Design the removable cover over the drone's battery bay. Datum: x aft from the nose, z up from the ground.

Its outside continues the pod's superellipse (exponent 2.2 to 2.4, top falling 2 degrees sideways):

| x | half width | top z | widest at z |
|---|---|---|---|
| 120 | 76 | 326 | 244 |
| 200 | 97 | 355 | 247 |
| 290 | 107 | 377 | 250 |
| 390 | 110 | 380 | 252 |
| 560 | 110 | 376 | 255 |

Seen from the side, the pod's rim has its corners at (125, 345), (152, 317), (215, 305), (320, 316) and (556, 360), the middle three rounded by 45, 250 and 800. A 1 mm seal lies on it. The next cover starts at x 540.6.

A bonded post at x 518 takes the bolt and a finger through a 20 mm opening. Arches at x 240 and 450 and a front tongue are bonded in. Suction reaches about 40 N. Sun, rain, 0 to 40 °C. Six a year.

This is a thin shell with a visible outside that must run flush with its neighbours. I vacuum-form it from ABS in a hollow tool, so that the outer face takes the tool's shape. Six a year pay for a simple forming tool, but not for an injection mould. Bare ABS turns brittle in the sun, so the outside is painted with two-pack polyurethane.

The whole rim lies above z 300, well over the pod's widest line at about 250. The shell therefore only narrows upward and leaves the tool without an undercut.

The wall is 1.4 mm after drawing. The two arches keep the section, so the sheet spans at most 210 mm unsupported under the 40 N of suction.

The lower edge is trimmed 1 mm above the pod's rim, which is the seal's room. The rear edge is cut at x 540 and leaves a 0.6 mm gap to the next cover. One 20 mm hole at x 518 matches the post.

The seal follows only the pod's rim. Alone it would leave the 0.6 mm slot at the rear open to rain over a width of about 130 mm, above the main fuse and the arming switch. The rear gap is therefore not rainproof until the next cover gets a 1 mm ABS lip, bonded under its front edge over the whole width of the slot. I ask its designer for this lip before the hatch is made. The lip runs from x 552 forward to x 537, just clear of the post's collar, which ends at x 536, and lies 1 mm under the hatch's inner face, with the same foam seal between them. The next cover's wall is 1.6 mm and the bond 0.1 mm, so the lip steps down 0.7 mm behind the slot. At both ends the foam turns aft across the lip and meets the rim's seal, so that the slot drains outward. The hatch ends free at x 540 and lifts off the lip upward; the next cover then comes off only after the hatch.

The model, in CadQuery:

```python
"""Hatch."""

import math
import cadquery as cq

POD_ROWS = [  # x, half width, belly, top, widest line, fullness above and below it
    (6, 8, 232, 248, 240, 2, 2),
    (34, 33, 215, 272, 241, 2, 2.1),
    (72, 56, 197, 301, 242, 2.1, 2.3),
    (120, 76, 181, 326, 244, 2.2, 2.5),
    (200, 97, 168, 355, 247, 2.2, 2.8),
    (290, 107, 165, 377, 250, 2.3, 3),
    (390, 110, 165, 380, 252, 2.4, 3),
    (560, 110, 165, 376, 255, 2.4, 3),
    (720, 107, 165, 378, 258, 2.5, 3),
    (850, 98, 166, 371, 262, 2.5, 3),
    (925, 88, 170, 361, 265, 2.5, 2.9),
    (1015, 73, 194, 348, 270, 2.6, 2.7),
    (1105, 56, 207, 335, 275, 2.8, 2.6),
]
POD_FRONT = POD_ROWS[0][0]
POD_END = POD_ROWS[-1][0]
POD_STATIONS = (POD_FRONT - 3, 28, 56, 87, 120, 155, 192, 230, *range(270, POD_END + 50, 40))
POD_DRAFT = 2
HATCH_WALL = 1.4
HATCH_RIM = [(125, 345), (152, 317, 45), (215, 305, 250), (320, 316, 800), (556, 360, 10), (598.5, 340)]  # x, z, radius
HATCH_END = 540
SEAL = 1
HATCH_SCREW_X = 518
FINGER_HOLE = 20


def rounded_face(corners):
    """A closed outline through corners (x, y) or (x, y, radius)."""
    points = [c[:2] for c in corners]
    outline = cq.Sketch().polygon([*points, points[0]])
    for x, y, radius in (c for c in corners if len(c) == 3):
        outline = outline.reset().vertices(cq.selectors.NearestToPointSelector((x, y, 0))).fillet(radius)
    return outline.reset()


def row_at(rows, x):
    """The row at x, on curves that pass through the rows and never overshoot them."""
    k = min(max(sum(row[0] <= x for row in rows) - 1, 0), len(rows) - 2)

    def slope(i, j):
        near = rows[max(i - 1, 0):i + 2]
        rates = [(b[j] - a[j]) / (b[0] - a[0]) for a, b in zip(near, near[1:])]
        return 2 * rates[0] * rates[-1] / (rates[0] + rates[-1]) if rates[0] * rates[-1] > 0 else 0

    a, b = rows[k], rows[k + 1]
    h = b[0] - a[0]
    t = (x - a[0]) / h
    return [(1 + 2 * t) * (1 - t) ** 2 * a[j] + t * (1 - t) ** 2 * h * slope(k, j) + t * t * (3 - 2 * t) * b[j] + t * t * (t - 1) * h * slope(k + 1, j) for j in range(1, len(a))]


def pod_row(x):
    return row_at(POD_ROWS, x)


def full_round(angle, fullness):
    """A point of the unit superellipse, the angle counted from the top."""
    across, up = math.sin(angle), math.cos(angle)
    reach = (abs(across) ** fullness + abs(up) ** fullness) ** (-1 / fullness)
    return reach * across, reach * up


def pod_point(x, angle):
    half, belly, top, widest, above, below = pod_row(x)
    fullness, high = (above, top - widest) if math.cos(angle) > 0 else (below, widest - belly)
    across, up = full_round(angle, fullness)
    return cq.Vector(x, half * across, widest + (high - half * across * math.tan(math.radians(POD_DRAFT))) * up)


def pod_section(x, inset):
    points, ways = [], []
    for angle in (k * math.pi / 12 for k in range(13)):
        way = (pod_point(x, min(angle + 0.01, math.pi)) - pod_point(x, max(angle - 0.01, 0))).normalized()
        out = cq.Vector(0, -way.z, way.y)
        flare = (pod_point(x + 1, angle) - pod_point(x - 1, angle)).dot(out) / 2
        points.append(pod_point(x, angle) - out * (inset * math.hypot(1, flare)))
        ways.append(way)
    for k in (0, -1):
        points[k] = cq.Vector(points[k].x, 0, points[k].z)
    ends = [ways[0] * (points[1] - points[0]).Length, ways[-1] * (points[-1] - points[-2]).Length]
    half = cq.Edge.makeSpline(points, tangents=ends, parameters=list(range(13)), scale=False)
    return cq.Wire.assembleEdges([half, half.mirror("XZ")])


def pod_body(inset=0):
    """The pod's solid shape, or the room that lies inset inside it."""
    return cq.Workplane(obj=cq.Solid.makeLoft([pod_section(x, inset) for x in POD_STATIONS]))


ABOVE_POD, POD_REACH = 420, 130


def hatch_prism(lift=SEAL):
    """The side view of the hatch, carried across the pod."""
    rim = [(x, z + lift, *radius) for x, z, *radius in HATCH_RIM]
    outline = rounded_face([*rim, (rim[-1][0], ABOVE_POD), (rim[0][0], ABOVE_POD)])
    ahead = cq.Workplane("XY").box(HATCH_END, 4 * POD_REACH, 2 * ABOVE_POD, centered=(False, True, False))
    return cq.Workplane("XZ").placeSketch(outline).extrude(POD_REACH, both=True).intersect(ahead)


finger_hole = (
    cq.Workplane("XY", origin=(HATCH_SCREW_X, 0, pod_row(HATCH_SCREW_X)[2]))
    .circle(FINGER_HOLE / 2)
    .extrude(10, both=True)
)

result = (
    pod_body()
    .intersect(hatch_prism())
    .cut(pod_body(HATCH_WALL))
    .cut(finger_hole)
)
```
